- Closes the underside of a housing that hangs beside an operating table, and catches oil drips from the pump and valves above it.
- Datum: vertical axis at x = y = 0, and the plane z = 0 where four M5 threaded standoffs end, at (-92, ±64) and (48, ±44). They are 8 across flats, with 8.5 of thread.
- The housing wall is 1.5 sheet. Outside it is a half round of radius 80 about the axis, with straight sides to a flat front at x = -106 and corners of radius 13.5. Its lower edge ends at z = -3 and must be held both ways.
- Two upright bars end at z = 0. Each has a 4 mm dowel at (-27.5, ±73), standing out 4.
- Pump and valves cover x -72 to 28 and y -67 to 66. They stand on a flat sheet tray without a rim, whose underside is at z = 10. It reaches x -101 to 55 and y ±67, and y ±72 at its front corners.
- Nothing may stick out below, as the housing gets set down on benches.
- 50 a year.

The sheet has to be held on both faces, so its edge goes into a groove that follows the whole D: 2 wide for 1.5 sheet, and 3 deep. I mill the plate from 8 mm 6061, which leaves 5 under the groove. The outline runs 8 beyond the wall at the round and sides and 4 at the front, so the groove has a solid outer lip.

The drip pan is 5 deep and follows the whole D, 2 inside the groove. It holds about 119 cm³. Every edge of the tray ends at least 1 inside its outer wall. At the rear screws the tray's back edge, at x = 55, just meets the edge of their lands; the pan surrounds these, so oil that drops on them can run off into it. A pan of 118 x 128, under pump and valves alone, would miss most of the oil: drips land on the tray and run off its edges, at least 3 outside such a pan at the sides and 19 at front and back.

Lands in the pan stay at full height: 14 across round each screw, and 12 wide from y = ±68 outward at the dowel holes. The front screws' lands stand 3.25 from the pan's wall, so a 3 mm cutter passes between.

The M5 screws come from below in counterbores 5 deep, so their heads are flush and 3 mm of metal stays under them. An M5 x 8 then has 5 of thread in its standoff. The dowel holes are 4.1, an easy fit for closing the housing from below.

The part in CadQuery (millimetres):

```python
"""Bottom plate. Here z = 0 is its underside; the brief's z = 0 is its top face, at z = 8."""

import cadquery as cq

SHELL_R = 80
SHELL_FRONT = 106
SHELL_CORNER = 13.5
GROOVE_W, GROOVE_DEPTH, GROOVE_PLAY = 2, 3, 0.25  # takes the edges of the shells
BOTTOM_T, BOTTOM_R, BOTTOM_FRONT = 8, 88, 110
BOTTOM_SINK, PAN_RIM, PAN_DEPTH = 5, 2, 5  # the rim stands between pan and groove
SCREW_LAND_D, BAR_LAND, LAND_CORNER = 14, (12, 10), 3  # left at full height in the pan
SHELL_FOOT = BOTTOM_T - GROOVE_DEPTH
BAR_X = -27.5
BAR_PIN = 73
BAR_DOWEL = 4
BAR_DOWEL_HOLE = 4.1
BAR_PINS = [(BAR_X, BAR_PIN), (BAR_X, -BAR_PIN)]
POSTS = [(-92, 64), (-92, -64), (48, 44), (48, -44)]
CLEARANCE = {3: 3.4, 4: 4.5, 5: 5.5, 6: 6.6}
COUNTERBORE = {4: 8, 5: 9.5, 6: 11}


def housing(radius, front, corner, height):
    """The housing's D: round about the swivel axis, flat toward the table."""
    return (
        cq.Workplane("XY")
        .moveTo(0, -radius)
        .threePointArc((radius, 0), (0, radius))
        .lineTo(-front, radius)
        .lineTo(-front, -radius)
        .close()
        .extrude(height)
        .edges("|Z and <X")
        .fillet(corner)
    )


def shell(offset, height):
    return housing(SHELL_R + offset, SHELL_FRONT + offset, SHELL_CORNER + offset, height)


def shell_band(outside, inside, height):
    """The band that follows the housing's wall, between two offsets from its outer face."""
    return shell(outside, height).cut(shell(inside, height))


def drip_pan():
    """The drip pan reaches beyond the tray's edges, and leaves lands for the screws and the side bars."""
    bar_lands = cq.Workplane("XY").pushPoints(BAR_PINS).rect(*BAR_LAND).extrude(PAN_DEPTH)
    screw_lands = cq.Workplane("XY").pushPoints(POSTS).circle(SCREW_LAND_D / 2).extrude(PAN_DEPTH)
    return (
        shell(GROOVE_PLAY - GROOVE_W - PAN_RIM, PAN_DEPTH)
        .cut(bar_lands)
        .edges("|Z")
        .filter(lambda e: abs(e.Center().x - BAR_X) < BAR_LAND[0] and abs(e.Center().y) > BAR_PIN)
        .fillet(LAND_CORNER)
        .cut(screw_lands)
    )


underside = cq.Workplane(cq.Plane(origin=(0, 0, 0), xDir=(1, 0, 0), normal=(0, 0, -1)))
top = cq.Workplane("XY", origin=(0, 0, BOTTOM_T))

plate = (
    housing(BOTTOM_R, BOTTOM_FRONT, 14, BOTTOM_T)
    .cut(shell_band(GROOVE_PLAY, GROOVE_PLAY - GROOVE_W, GROOVE_DEPTH).translate((0, 0, SHELL_FOOT)))
    .cut(drip_pan().translate((0, 0, BOTTOM_T - PAN_DEPTH)))
    .copyWorkplane(underside)
    .pushPoints(POSTS)
    .cboreHole(CLEARANCE[5], COUNTERBORE[5], BOTTOM_SINK)
    .copyWorkplane(top)
    .pushPoints(BAR_PINS)
    .hole(BAR_DOWEL_HOLE, BAR_DOWEL + 1)
)

result = plate
```
